- Front side plate of a small lift carriage that hangs on two sheaves and carries a short belt. One a year.
- Datum: middle of the belt, at the height of its rollers' axes; x along the belt, y up, mm.
- Driven roller (66, 0): a 20 mm hub passes through. Its motor bolts on in front by M5 at (12.7, 3.6), (70.5, 34.9), (49, −27.8); no spanner gets behind.
- Idler axle (−66, 0), M5, needs ±2 along x for tension.
- Belt bed: M4 at (±32, 0).
- Sheave axle (0, 84) and rope-keeper rod (0, 57.5), both M5.
- Guide shoes: pairs of M3 at (±92, 41±5) and (±92, −52±5), set to a welded tower.
- Cable clip, 14 x 9, stuck on at (21, 68).
- Room: x ±98, y −75 to 140, but only up to 65 at x 82 to 98, where a stop tab of the tower juts in.
- Lift: 40 N at the sheave axle, 160 N if the current limit fails.

Everything here lies in one plane, so the cheek is a flat laser-cut plate, 2 mm S355, painted. The laser puts all the holes in place in one cut, which keeps roller, axles and shoes true to each other.

The lift comes in at the top and the weight sits along the belt line. An A-frame joins them: a 22 mm high rail along the rollers, and two legs that meet round the sheave axle. The window between the legs takes out metal that carries little. At each end an upright ear, 10 mm wide and 111 mm tall, holds two shoes as far apart as they are asked for, and stays 1.5 mm clear of the room's edge.

The hub gets a 22 mm hole. The motor's three holes are 6.4 mm for clinch nuts, since no spanner gets behind. The idler hole is a slot with 4 mm of travel, and the shoe holes are slots that let each shoe shift 0.75 mm either way along x.

The part in CadQuery (millimetres):

```python
"""Front cheek."""

from math import atan2, cos, degrees, hypot, radians, sin
import cadquery as cq

CLEAR = {2: 2.4, 3: 3.4, 4: 4.5, 5: 5.5}  # ISO 273 medium
CLINCH_HOLE = {4: 5.4, 5: 6.4}
TOWER_W = 200
LEG_T = 2
HALF_W = TOWER_W / 2
PLATE_T = 2
SIDE_H, SLOT_TRAVEL, HUB_HOLE = 22, 4, 22
BEARING_BORE = 8
DECK_Z, DECK_X, DECK_SCREW_X = 120, 66, 32
APEX_Z, APEX_R, FRAME_BASE, WINDOW_BASE, WINDOW_Z, WINDOW_R = 80, 24, 58, 37, 30, 20
EAR_X, EAR_W, SHOE_ZS = 91.5, 10, (-52, 41)
GUIDE_PLAY, GUIDE_SLOT = (0.5, 1), 1.5  # a side, along the belt and across it; the shoes are set to the welded tower in slots
SHOE_L = 18
SHOE_PITCH = 10
SHOE_REACH = 5.5
SHOE_X = HALF_W - LEG_T - GUIDE_PLAY[0] - SHOE_REACH
SHEAVE_Z = 204
SHEAVE_D = 44
KEEPER_GAP = 0.5  # between the sheaves' rims and the rod under them, so that a slack rope can't leave its groove
KEEPER_Z = SHEAVE_Z - (SHEAVE_D + BEARING_BORE) / 2 - KEEPER_GAP
DECK_TILT = 42
BELT_MOTOR = dict(can_d=40, can_t=28, can_l=60, flange=-64, worm=-14, tip=-18, lugs=((-42, -33), (-20, 29), (6, -32)))
SIDES = (-1, 1)


def about(centre, offsets):
    return [(centre[0] + x, centre[1] + y) for x, y in offsets]


def turned(points, angle):
    a = radians(angle)
    return [(x * cos(a) - y * sin(a), x * sin(a) + y * cos(a)) for x, y in points]


DECK_LUGS = about((DECK_X, 0), turned(BELT_MOTOR["lugs"], -DECK_TILT))
SHOES = [(i * SHOE_X, z) for i in SIDES for z in SHOE_ZS]
SHOE_HOLES = [(0, j * SHOE_PITCH / 2) for j in SIDES]
SHOE_SCREWS = [p for shoe in SHOES for p in about(shoe, SHOE_HOLES)]


def arch(base, z0, z, r):
    """A plate: a gable on a base of that half width, rounded off by a circle at height z."""
    reach = hypot(base, z - z0)
    side = (reach ** 2 - r ** 2) ** 0.5
    x, y = r * (r * base + side * (z - z0)) / reach ** 2, z + r * (side * base - r * (z - z0)) / reach ** 2
    return (
        cq.Workplane("XY")
        .moveTo(-x, y)
        .lineTo(-base, z0)
        .lineTo(base, z0)
        .lineTo(x, y)
        .threePointArc((0, z + r), (-x, y))
        .close()
        .extrude(PLATE_T)
    )


def arm(start, end, width):
    """A plate with round ends centred on two points."""
    dx, dy = end[0] - start[0], end[1] - start[1]
    return (
        cq.Workplane("XY")
        .center((start[0] + end[0]) / 2, (start[1] + end[1]) / 2)
        .slot2D(hypot(dx, dy) + width, width, degrees(atan2(dy, dx)))
        .extrude(PLATE_T)
    )


frame = arch(FRAME_BASE, SIDE_H / 2, APEX_Z, APEX_R)
window = arch(WINDOW_BASE, SIDE_H / 2, WINDOW_Z, WINDOW_R)
bar = cq.Workplane("XY").rect(2 * EAR_X, SIDE_H).extrude(PLATE_T)
ears = (
    cq.Workplane("XY")
    .pushPoints([(i * EAR_X, sum(SHOE_ZS) / 2) for i in SIDES])
    .rect(EAR_W, SHOE_ZS[1] - SHOE_ZS[0] + SHOE_L)
    .extrude(PLATE_T)
    .edges("|Z")
    .fillet(2)
)
hub = cq.Workplane("XY").moveTo(DECK_X, 0).circle(HUB_HOLE / 2 + 7).extrude(PLATE_T)

plate = (
    frame.cut(window)
    .union(bar)
    .union(ears)
    .union(hub)
    .union(arm((DECK_X - 10, 0), DECK_LUGS[1], 16))
    .union(arm((DECK_LUGS[2][0], 0), DECK_LUGS[2], 16))
)

slots = (
    cq.Workplane("XY")
    .pushPoints([(-DECK_X, 0)])
    .slot2D(SLOT_TRAVEL + CLEAR[5], CLEAR[5])
    .extrude(PLATE_T)
)
guide_slots = (
    cq.Workplane("XY")
    .pushPoints(SHOE_SCREWS)
    .slot2D(GUIDE_SLOT + CLEAR[3], CLEAR[3])
    .extrude(PLATE_T)
)
plate = plate.cut(slots).cut(guide_slots)

for points, d in (
    ([(0, z - DECK_Z) for z in (SHEAVE_Z, KEEPER_Z)], CLEAR[5]),
    ([(DECK_X, 0)], HUB_HOLE),
    ([(i * DECK_SCREW_X, 0) for i in SIDES], CLEAR[4]),
    (DECK_LUGS, CLINCH_HOLE[5]),
):
    plate = plate.cut(cq.Workplane("XY").pushPoints(points).circle(d / 2).extrude(PLATE_T))

result = plate
```
